- A ham in its casing is drawn against this cover with up to 800 N and mustn't snag.
- Datum: punch axis y = 0, bench z = 0, face of the steel head x = 0.
- Standing proud of that face: a bolt head 7.5 mm high and 20.8 mm over corners at (42, 70); a screw head 6.8 mm high and 13 mm wide at (-35, 60); a moving rod, 0.9 mm proud and 8.2 mm wide, on y = 0 above z = 205. The rod runs in a window 24 mm wide, which the cover must shut.
- It must also block a loose insert at y = ±11, z = 100 to 118.
- The casing passes through a throat open to the front: a 4 mm radius about (0, 118), a floor of 63.7 mm radius about (-35, 60), and a roof at z = 150, which rises from y = -12 to z = 168 at y = -47.5.
- A gate's lip, flush with this cover's outer face, swings through the throat about (-35, 60), between 64.2 and 90.5 mm radius.
- M5 threads at (-12, 48), (62, 150) and (28, 214).
- Neighbours begin at y = 78, below z = 35 and above z = 260.
- Washed daily. 150 a year.

The casing slides on this face, so I want a smooth, slippery plastic with no hardware standing proud. Acetal does that and stands daily washing.

The plate is 13 mm thick. Pockets 8.5 mm deep, 23 and 15 mm in diameter, cover the two heads and still leave 4.5 mm of cover. A groove 14 mm wide and 1.5 mm deep gives the moving rod 0.6 mm of room.

The throat matches the steel behind it, so the neck sees no step. Every outer edge, including the throat's, has a 5 mm radius. The insert's place lies mostly under solid plate, so it can't slide out until the cover is off. That takes three countersunk M5 screws, whose heads lie in the face.

The outline stays 1 mm from its neighbours at the rear and foot, and 0.5 mm at the top. The gate's lip passes 0.5 mm above the throat's floor and over 2 mm below its roof. At 150 a year a mould wouldn't pay, so it is milled from sheet, pockets first, then the rounded face.

The part in build123d (millimetres):

```python
"""Product plate. Covers the bolt heads and the rod's window on the product's side, and keeps the die in.

Drawn lying down: x here is the brief's y, y is its height z, and z is its x, outward from the steel's face.
"""

from math import atan2, cos, degrees, hypot, radians, sin, sqrt
from build123d import *

CLEAR = {4: 4.5, 5: 5.5, 6: 6.6, 8: 9, 10: 11, 12: 13.5}
SUNK_HEAD = 2.24  # ISO 10642 head, in thread diameters
BASE_T = 10
BASE_FRONT = -62
PULL_Z = 70
GUIDE_Y = 42
CAR_T = 30
CAR_Z = PULL_Z - CAR_T / 2
CAR_TOP = CAR_Z + CAR_T
CLAMP_Z = 33
WORK_Z = CAR_TOP + CLAMP_Z  # height of the casing
HEAD_SHOULDER = 200
HEAD_TOP = 290
WINDOW_W, WINDOW_Z = 24, 205
NECK_R, THROAT_ROOF, BROW_Z = 4, 150, 168
BAR_H = 25
PIVOT = (-35, 60)
FLOOR_R = hypot(PIVOT[0], WORK_Z - PIVOT[1]) - NECK_R  # the throat's floor is an arc about the pivot
PLATE_T, PLATE_R, PLATE_BACK, PLATE_SCREWS = 13, 5, 77, [(-12, 48), (62, 150), (28, 214)]  # the smooth face against which the product is drawn
HEAD_POCKETS, HEAD_POCKET_DEPTH = (23, 15), 8.5  # over the guide rod's bolt and the pivot
ROD_WAY_W = 14
ROD_WAY_DEPTH = 1.5
BOX_W = 95
SADDLE_H = 30
COVER_TOP = HEAD_TOP - SADDLE_H - 0.5
UP = (0, 0, 1)
DOWN = (0, 0, -1)


def at(x, y, z, way=UP):
    """A place whose z points along way."""
    return Location(Plane((x, y, z), z_dir=way))


def polar(centre, length, angle):
    return (centre[0] + length * cos(radians(angle)), centre[1] + length * sin(radians(angle)))


def round_corners(sketch, points):
    for x, y, radius in [p for p in points if len(p) == 3]:
        fillet(sketch.vertices().sort_by_distance((x, y, 0))[0], radius)


def countersunk(size, depth=None):
    CounterSinkHole(CLEAR[size] / 2, SUNK_HEAD * size / 2, depth, counter_sink_angle=90)


NECK_FOOT = polar(PIVOT, FLOOR_R, degrees(atan2(WORK_Z - PIVOT[1], -PIVOT[0])))  # where the floor runs into the round of the neck


def over_pivot(y, radius):
    return (y, PIVOT[1] + sqrt(radius**2 - (y - PIVOT[0]) ** 2))


def throat_outline(*corners):
    """A plate through these corners, from its foot round the back to its top, with the throat in its front edge."""
    horn = over_pivot(BASE_FRONT, FLOOR_R)
    corners = [(*horn, 8), *corners, (-BOX_W / 2, BROW_Z, 10), (-WINDOW_W / 2, THROAT_ROOF, 20), (NECK_R, THROAT_ROOF, NECK_R), (NECK_R, WORK_Z)]
    with BuildSketch() as sketch:
        with BuildLine():
            Polyline(*[c[:2] for c in corners])
            RadiusArc(corners[-1], NECK_FOOT, NECK_R)
            RadiusArc(NECK_FOOT, horn, -FLOOR_R)
        make_face()
        round_corners(sketch, corners)
    return sketch.sketch


def from_left(*points):
    return Locations(*[at(y, z, 0, DOWN) for y, z in points])


def rod_way():
    """Room for the punch rod, which is wider than the plate stack, in the face at z = 0."""
    with BuildSketch() as way:
        with Locations((0, HEAD_TOP)):
            RectangleRounded(ROD_WAY_W, 2 * (HEAD_TOP - WINDOW_Z + 0.5), 3.1)
    extrude(way.sketch, ROD_WAY_DEPTH, both=True, mode=Mode.SUBTRACT)


with BuildPart() as plate:
    foot, r = BASE_T + BAR_H + 1, PLATE_R + 3
    extrude(throat_outline((BASE_FRONT, foot, r), (PLATE_BACK, foot, r), (PLATE_BACK, HEAD_SHOULDER + 24, r), (BOX_W / 2 - 4, COVER_TOP, r), (-BOX_W / 2, COVER_TOP, r)), PLATE_T)
    fillet(plate.edges().group_by(Axis.Z)[-1], PLATE_R)
    rod_way()
    with from_left((GUIDE_Y, PULL_Z)):
        Hole(HEAD_POCKETS[0] / 2, HEAD_POCKET_DEPTH)
    with from_left(PIVOT):
        Hole(HEAD_POCKETS[1] / 2, HEAD_POCKET_DEPTH)
    with Locations(*[(y, z, PLATE_T) for y, z in PLATE_SCREWS]):
        countersunk(5)

result = plate.part
```
